In a robot's sprung drive wheel this fixed body guides two vertical 12 mm rods, which slide ±10 mm with the wheel. From the midpoint between the rods, at the body's underside, with x along the robot and y inboard: ball bushes, 21 mm across and 57 long, stand at x ±45; springs of 23 mm bore push up on the underside round them, with 51 N each at most; M6 screws at (±21,26) and (±21,50) hold the body on 22 × 40 mm pads, and two M4 × 6 screws sit in the body's top at (±9,0). A 48 × 28 mm clamp plate with corners of 3 mm radius, centred on the origin, rises to 4 mm above the underside, the rods' 22 mm caps come down to 43 mm onto 5 mm rubber pads on the body, and the turning motor begins 16 mm outboard. The wheel tilts the rods with 14 N m; 1,000 are needed a year, for dry indoor use.

Both rods must run parallel or they bind, so both bush seats are bored in one set-up in a single block of 6061-T6.

Caps at 43 mm on 5 mm pads put the top at 38 mm. The seats are 36 mm deep under a 2 mm lip that stops the bushes upward; an M6 set screw from each end holds them, with a nylon tip so that it doesn't dent them. The remaining 21 mm of bush hangs below and centres the spring.

Full height is needed only at the bushes, so two 26 mm square towers rise from an 18 mm plate. A separate block with two M4 threads stands between them. A 64 mm wide foot reaches inboard to the four screws. Where the tilting moment enters it, the stress is about 10 MPa.

Underneath, a relief 52 mm wide and 6 mm deep gives the rising clamp 2 mm above and at its edges, and 1.6 mm at its inboard corners. The outboard edge, at 14 mm, clears the motor by 2 mm.

CAD program (CadQuery, mm):

```python
"""Guide bridge."""

import cadquery as cq

PITCH = {2.5: 0.45, 3: 0.5, 4: 0.7, 6: 1, 8: 1.25}
CLEAR = {2.5: 2.9, 3: 3.4, 4: 4.5, 6: 6.6}
EDGE = 0.5  # chamfer at the mouths of the bush seats
ROD_X = 45
BRIDGE_L = 124
BRIDGE_W = 28
BRIDGE_T = 18
BRIDGE_H = 38
BRIDGE_R = 4
TOWER, TOWER_R, RIB_L, RIB_CHAMFER = 26, 8, 44, 7
RIB_SCREW_X, RIB_THREAD, RIB_DRILL, SET_SCREW_Z = 9, 8, 10, 9
END_POCKET, END_POCKET_Y, CORNER_HOLE, CORNER_HOLE_Z = (5, 11, 2), 7, (3, 4), 5  # in the bridge's ends, and in its outer corners
BRIDGE_FOOT_L, BRIDGE_FOOT_END, BRIDGE_ROOT_R = 64, 58, 9
BRIDGE_SCREW_X = 21
BRIDGE_SCREW_Y = (26, 50)
BUSH_D = 21
BUSH_LIP = 2
BUSH_EYE = 13.5
RELIEF_L, RELIEF_END, RELIEF_DEEP, RELIEF_R = 52, 16, 6, 6  # the clamp rises into the bridge
RODS = [(-ROD_X, 0), (ROD_X, 0)]
RIB_SCREWS = [(side * RIB_SCREW_X, 0) for side in (-1, 1)]
CORNER_HOLES = [(cq.Vector(side * (BRIDGE_L / 2 - BRIDGE_R), BRIDGE_R - BRIDGE_W / 2, CORNER_HOLE_Z) + way * BRIDGE_R, way) for side in (-1, 1) for way in [cq.Vector(side, -1, 0).normalized()]]
BRIDGE_HOLES = [(side * BRIDGE_SCREW_X, y) for side in (-1, 1) for y in BRIDGE_SCREW_Y]


def window(u0, u1, v0, v1, radius, height):
    """A plate between its edges, with rounded corners."""
    return (
        cq.Workplane("XY")
        .center((u0 + u1) / 2, (v0 + v1) / 2)
        .rect(u1 - u0, v1 - v0)
        .extrude(height)
        .edges("|Z")
        .fillet(radius)
    )


def rounds(spots, d, z0, z1):
    """Upright cylinders at the spots."""
    return cq.Workplane("XY", origin=(0, 0, z0)).pushPoints(spots).circle(d / 2).extrude(z1 - z0)


# plate with its foot
bridge = (
    window(-BRIDGE_L / 2, BRIDGE_L / 2, -BRIDGE_W / 2, BRIDGE_W / 2, BRIDGE_R, BRIDGE_T)
    .union(window(-BRIDGE_FOOT_L / 2, BRIDGE_FOOT_L / 2, 0, BRIDGE_FOOT_END, BRIDGE_R, BRIDGE_T))
    .edges("|Z")
    .edges(
        cq.selectors.BoxSelector(
            (-BRIDGE_FOOT_L / 2 - 1, BRIDGE_W / 2 - 1, 0),
            (BRIDGE_FOOT_L / 2 + 1, BRIDGE_W / 2 + 1, BRIDGE_T),
        )
    )
    .fillet(BRIDGE_ROOT_R)
)

# towers and rib
top = cq.Workplane("XY", origin=(0, 0, BRIDGE_T))
towers = top.pushPoints(RODS).rect(TOWER, TOWER).extrude(BRIDGE_H - BRIDGE_T).edges("|Z").fillet(TOWER_R)
rib = top.rect(RIB_L, TOWER).extrude(BRIDGE_H - BRIDGE_T).edges("|Y and >Z").chamfer(RIB_CHAMFER)
bridge = bridge.union(towers).union(rib)

# bush seats
bridge = (
    bridge.cut(rounds(RODS, BUSH_D, 0, BRIDGE_H - BUSH_LIP))
    .faces("<Z")
    .edges("%CIRCLE")
    .filter(lambda e: e.IsClosed())
    .chamfer(EDGE)
    .cut(rounds(RODS, BUSH_EYE, 0, BRIDGE_H))
)

for side in (-1, 1):
    end = cq.Workplane("YZ", origin=(side * BRIDGE_L / 2, 0, SET_SCREW_Z))
    # for the bushes' set screws
    bridge = bridge.cut(end.circle(6 / 2).extrude(-side * (BRIDGE_L / 2 - ROD_X)))
    bridge = bridge.cut(
        end.center(END_POCKET_Y, 0).slot2D(END_POCKET[1], END_POCKET[0], 90).extrude(-side * END_POCKET[2])
    )

for spot, way in CORNER_HOLES:
    bridge = bridge.cut(
        cq.Workplane(cq.Plane(origin=spot, normal=way)).circle(CORNER_HOLE[0] / 2).extrude(-CORNER_HOLE[1])
    )

# blind tapped holes in the rib, and the screw holes in the foot
bridge = (
    bridge.cut(rounds(RIB_SCREWS, 4, BRIDGE_H, BRIDGE_H - RIB_THREAD))
    .cut(rounds(RIB_SCREWS, 4 - PITCH[4], BRIDGE_H, BRIDGE_H - RIB_DRILL))
    .cut(rounds(BRIDGE_HOLES, CLEAR[6], 0, BRIDGE_T))
)

bridge = bridge.cut(window(-RELIEF_L / 2, RELIEF_L / 2, -BRIDGE_W, RELIEF_END, RELIEF_R, RELIEF_DEEP))

result = bridge
```
